- Closes the top of a tubular column and holds the stud that carries a globe.
- Datum: its top face, on the column's axis.
- The steel tube below is 44 mm outside and 40 mm inside, with a square end 2.5 mm below the datum. The finished column is to look like one black piece.
- The stud comes from above: a straight knurl 8.08 mm across down to 5 mm, a plain 7.9 mm pilot down to a shoulder at 6 mm, then an M5 tail down to 16 mm.
- A hexagon nut, 8 mm across flats and tapped 10 mm deep, goes on the tail from below. At 3 Nm it pulls with 3 kN. It needs 6 mm of thread or more.
- The stud may not swivel under 4.6 Nm, or rock under 4.8 Nm.
- Dry rooms. Yearly need: 2,000.

Everything here follows from gripping the stud. An 8 mm socket, 6 mm deep, gives the knurl 0.08 mm of interference, and the stud's shoulder lands on the floor. The floor is 3 mm thick with a 5.5 mm hole for the tail, so the nut gets 7 mm of thread. The shoulder presses on about 25 mm², or 119 MPa at 3 kN, half the yield of S235.

A plate thick enough for the socket all over would be heavy. Only a 14 mm boss goes down 9 mm; the disc around it is 4 mm thick. The boss leaves 3 mm of wall around the knurl.

The disc's rim sits on the tube end, and a 39.6 mm spigot centres it for welding. The upper edge is rounded by 2.5 mm and ends at the seam, which is dressed flush. The piece is turned from bar, and the socket is masked when the column is powder coated.

The model, in OpenSCAD:

```openscad
// Column top. Seats on the tube; the stud stands on the floor of its socket.

$fn = 96;

column_d = 44;
top_edge = 2.5;
tube_wall = 2;
top_t = 4;
spigot_play = 0.4;
// the stud's seat in the column top
boss_d = 14;
boss_h = 9;
socket_d = 8;
socket_depth = 6;
screw_hole_d = 5.5;
tube_bore = column_d - 2 * tube_wall;
disc_d = tube_bore - spigot_play;
eps = 0.01;

module profile() {
    steps = $fn / 4;
    polygon(concat(
        [[0, 0]],
        [for (i = [0 : steps])
            let (a = 90 * (1 - i / steps))
            [column_d / 2 - top_edge + top_edge * cos(a),
             -top_edge + top_edge * sin(a)]],
        [[disc_d / 2, -top_edge],
         [disc_d / 2, -top_t],
         [0, -top_t]]
    ));
}

module boss() {
    translate([0, 0, -boss_h])
        cylinder(d = boss_d, h = boss_h);
}

difference() {
    union() {
        rotate_extrude() profile();
        boss();
    }
    translate([0, 0, -socket_depth])
        cylinder(d = socket_d, h = socket_depth + eps);
    translate([0, 0, -boss_h - eps])
        cylinder(d = screw_hole_d, h = boss_h + 2 * eps);
}
```
